Six push-buttons on the robot's frame each release the brake of one axis, and that axis may then drop. They must be easy to press with a finger and hard to press by accident, for instance by leaning on them.

The buttons stand in a row at 16 mm spacing behind a cover plate, in a slot of 100 x 22 mm with 8 mm corners. Their tips end 1 mm below the plate's outer face. A 1 mm rubber membrane lies over the slot, and your piece holds it down and seals it. From the slot's middle, the plate has M4 threads 60 mm to the left and right. Heads of M3 screws, 5.5 mm across, sit 34 mm above and below the centre line. Dust and oil mist; 600 pieces a year.

The guard is a frame round the slot. Being 6 mm thick, it leaves the membrane sunk below its face and the buttons deeper still, so a flat hand or a back rests on the frame while a fingertip reaches in. A leaning elbow sets the thickness: a tip of 15 mm radius sinks 4.8 mm into a window 22 mm wide. Behind a guard 2 mm thick, the buttons would be reached after about 3 mm; behind this one they lie about 7 mm down, still within a fingertip's reach. It takes M4 x 12 screws, which reach right through the 4 mm plate.

Its window repeats the slot, 100 x 22 mm with 8 mm corners, so it covers no button. Outside it is 140 x 56 mm with round ends. That gives a 17 mm land above and below the window to press the rubber, and stays 3 mm clear of the M3 heads. Two 4.5 mm holes, 120 mm apart, take the M4 screws.

It is laser-cut from S235, which flexes less than plastic, and painted. Even so, it doesn't seal midway between its screws. Squeezing the rubber by a fifth takes about 0.8 N/mm², but a strip of 17 x 6 mm over 120 mm bows 0.1 mm under only 0.14 N/mm². So the membrane is also glued to the plate with oil-resistant adhesive, in an unbroken band 6 mm wide round the slot; the screw holes begin 7.75 mm from its ends, so their threads stay free of glue.

CAD program (CadQuery, mm):

```python
"""Button guard."""

import cadquery as cq

CLEAR = {3: 3.4, 4: 4.5, 5: 5.5, 6: 6.6, 8: 9, 10: 11, 12: 13.5, 16: 17.5, 24: 30}
GUARD_SCREWS = [(-60, 0), (60, 0)]

# Thick enough to stop a leaning elbow short of the buttons; the membrane under it is glued to the plate
t = 6

window = cq.Workplane("XY").rect(100, 22).extrude(t).edges("|Z").fillet(8)

result = (
    cq.Workplane("XY")
    .slot2D(84 + 2 * 28, 2 * 28)
    .pushPoints(GUARD_SCREWS)
    .circle(CLEAR[4] / 2)
    .extrude(t)
    .cut(window)
)
```
